- Centre of a universal joint between a cylinder and a moving deck; 150 a year.
- Datum: the point where the joint's two axes cross.
- Lower fork: pin of 15.96 mm along x. Upper fork: pin of 9.96 mm along y. The smaller pin passes through a 10.2 mm hole in the larger one and so locks it.
- Both forks are 34.1 mm wide inside, less a 1 mm bush flange on each side.
- The lower fork's floor is 27 mm below the datum; the upper fork's is 28 mm above it.
- Each fork swings 20° either way.
- Load: 7.6 kN vertically, up or down, with 1.47 kN sideways.
- The pins are pushed in by hand, the larger from +x and the smaller from −y.

A plain 32 mm cube of C45 does this job. It fills the 32.1 mm between the bush flanges with 0.1 mm of play, so the forks can't rattle sideways. Its farthest edge is 22.6 mm from the centre, inside both fork floors at any angle.

Two reamed holes, 16 and 10 mm, cross at the centre. That puts both axes in one point and lets the small pin lock the large one. The small pin has the least bearing surface: 32 − 16 = 16 mm of length, so 7.7 kN / (16 × 10) is about 48 MPa, which C45 bears easily.

The block is milled square. Each hole has a 0.5 mm lead-in on the side where its pin enters. The four edges along x are rounded to 3 mm.

The part in CadQuery (millimetres):

```python
"""Cross block."""

import cadquery as cq

LEAD_IN = 0.5
CROSS = 32
CROSS_R = 3
LARGE_BUSH, SMALL_BUSH = (16, 18, 12, 24), (10, 12, 12, 18)

block = (
    cq.Workplane("XY")
    .box(CROSS, CROSS, CROSS)
    .edges("|X")
    .fillet(CROSS_R)
    .faces(">X")
    .workplane(origin=(0, 0, 0))
    .cskHole(LARGE_BUSH[0], LARGE_BUSH[0] + 2 * LEAD_IN, 90)
    .faces("<Y")
    .workplane(origin=(0, 0, 0))
    .cskHole(SMALL_BUSH[0], SMALL_BUSH[0] + 2 * LEAD_IN, 90)
)

result = block
```
